We need the piece between a tool plate and a pneumatic gripper, with the gripper's top face 42 mm below the plate.

Datum: the tool axis at the plate's underside; x to the rear, y across, z up.
- Plate: M4 threads at (−27.5, ±28) and (27.5, ±18), 4 mm dowel holes at (±17, 0), and a groove 14.4 mm wide and 1.5 mm deep along y. From x 34.5 to the rear, a lip across the whole plate hangs 9 mm below its underside.
- Gripper: 36 mm wide along x, M4 threads 10 mm deep at (0, ±21), 4 mm dowel holes at (−12, −8) and (12, 8).
- Two air elbows, 9 mm thick, stand in front of the gripper at x −32, y ±12, and reach up to z −39. Their tubes go on upward and to the side of positive y.

Loads: 600 N down, 400 N along x, 100 N along y. The gripper has to come off without disturbing the plate. 150 a year.

The 42 mm drop leaves room to put the gripper's screws inside the piece. I mill it from one block of 6061, 68 x 64 x 44.3 mm with its tongue; the last millimetre is a seat 36.4 mm wide that takes the gripper's top.

A window in each flank, 22 mm long and 18 mm deep, opens on the gripper's screws. Their heads rest on a 4 mm floor, so an M4 x 12 screw engages 8 mm. An 8 mm hole from above lets a key reach them on the bench.

The flange is 10 mm thick and takes the four plate screws. The front two lie in slots cut down the body, the rear two in the overhang behind it.

The front face steps back 8 mm under the flange, from y −20 to the edge at positive y, to clear the elbows and tubes. Two dowels pressed into each face locate it, and a tongue 14 mm wide enters the plate's groove.

The part in OpenSCAD (millimetres):

```openscad
// Gripper adapter. Two dowels in each face locate it on the tool plate and the gripper on it; the gripper's screws sit in two windows.

$fn = 96;
eps = 0.01;

function pair(middle, half) = [middle - half, middle + half];
function grid(us, vs) = [for (u = us) for (v = vs) [u, v]];

// M4 screws
CLEAR = 4.5;
COUNTERBORE = 8;

LEAD_IN = 0.4;
PRESS = -0.02;
SEAT = 1;
BASE_R = 2;
TOOL_SCREWS = concat(grid([-27.5], pair(0, 28)), grid([27.5], pair(0, 18)));
TONGUE_W = 14;
TONGUE_H = 1.5;
// dowels locate the adapter and the gripper
TOOL_PINS = grid(pair(0, 17), [0]);
TOOL_PIN_D = 4;
TOOL_PIN_DEPTH = 6;
TONGUE_PLAY = 0.4;
ADAPTER_L = 68;
ADAPTER_W = 64;
ADAPTER_H = 43;
ADAPTER_FLANGE = 10;
ADAPTER_REAR = 23;
WINDOW_X = [-13, 9];
WINDOW_DEPTH = 18;
WINDOW_FLOOR = 5;
WINDOW_R = 3.5;
// room for the elbows
RELIEF_Y = -20;
RELIEF_DEPTH = 8;
GRIPPER_W = 36;
GRIPPER_SCREWS = grid([0], pair(0, 21));
GRIPPER_PINS = [[-12, -8], [12, 8]];

front = -ADAPTER_L / 2;
floor_z = WINDOW_FLOOR - ADAPTER_H;

module block(xs, ys, zs) {
    translate([xs[0], ys[0], zs[0]])
        cube([xs[1] - xs[0], ys[1] - ys[0], zs[1] - zs[0]]);
}

module rounded(us, vs, radius) {
    translate([us[0] + radius, vs[0] + radius])
        offset(r = radius)
            square([us[1] - us[0] - 2 * radius, vs[1] - vs[0] - 2 * radius]);
}

module side_pocket(xs, zs, ys, radius) {
    translate([0, max(ys), 0])
        rotate([90, 0, 0])
            linear_extrude(max(ys) - min(ys))
                rounded(xs, zs, radius);
}

// Places its children at each point of a face that looks up, or down.
module seats(points, z, down = false) {
    for (p = points)
        translate([p[0], p[1], z])
            rotate([down ? 180 : 0, 0, 0])
                children();
}

module drilled(d, depth) {
    translate([0, 0, -depth])
        cylinder(d = d, h = depth + eps);
}

module sunk(d, mouth) {
    depth = (mouth - d) / 2;
    translate([0, 0, -depth])
        cylinder(r1 = d / 2, r2 = mouth / 2 + eps, h = depth + eps);
}

// Blind hole that ends in the drill's point.
module pointed(d, depth) {
    rotate_extrude()
        polygon([[0, -depth - 0.3 * d], [d / 2, -depth], [d / 2, eps], [0, eps]]);
}

module reamed(d, depth) {
    drilled(d, depth);
    sunk(d, d + 2 * LEAD_IN);
    pointed(round(d) - 0.2, depth + 0.5);
}

difference() {
    union() {
        translate([0, 0, -ADAPTER_FLANGE])
            linear_extrude(ADAPTER_FLANGE)
                rounded(pair(0, ADAPTER_L / 2), pair(0, ADAPTER_W / 2), WINDOW_R);
        translate([0, 0, -ADAPTER_H])
            linear_extrude(ADAPTER_H)
                rounded([front, ADAPTER_REAR], pair(0, ADAPTER_W / 2), BASE_R);
        block(pair(0, TONGUE_W / 2), pair(0, ADAPTER_W / 2), [-1, TONGUE_H - 0.2]);
    }

    block(pair(0, (GRIPPER_W + TONGUE_PLAY) / 2), pair(0, ADAPTER_W), [-ADAPTER_H - eps, SEAT - ADAPTER_H]);

    for (side = [-1, 1])
        side_pocket(
            WINDOW_X,
            [floor_z, -ADAPTER_FLANGE - 2],
            [side * (ADAPTER_W / 2 - WINDOW_DEPTH), side * (ADAPTER_W / 2 + eps)],
            WINDOW_R
        );

    translate([0, 0, -ADAPTER_FLANGE - ADAPTER_H])
        linear_extrude(ADAPTER_H)
            rounded(pair(front, RELIEF_DEPTH), [RELIEF_Y, ADAPTER_W], WINDOW_R);

    for (i = [0, 1])
        translate([0, 0, -ADAPTER_FLANGE - ADAPTER_H])
            linear_extrude(ADAPTER_H)
                hull()
                    for (k = [1, 1.4])
                        translate([TOOL_SCREWS[i][0], k * TOOL_SCREWS[i][1]])
                            circle(d = COUNTERBORE);

    seats(TOOL_SCREWS, 0)
        drilled(CLEAR, ADAPTER_FLANGE + eps);
    seats(GRIPPER_SCREWS, TONGUE_H)
        drilled(COUNTERBORE, TONGUE_H + ADAPTER_FLANGE + 4);
    seats(GRIPPER_SCREWS, -ADAPTER_H, down = true)
        drilled(CLEAR, WINDOW_FLOOR + 2);
    seats(TOOL_PINS, 0)
        reamed(TOOL_PIN_D + PRESS, TOOL_PIN_DEPTH);
    seats(GRIPPER_PINS, SEAT - ADAPTER_H, down = true)
        reamed(TOOL_PIN_D + PRESS, TOOL_PIN_DEPTH);
}
```
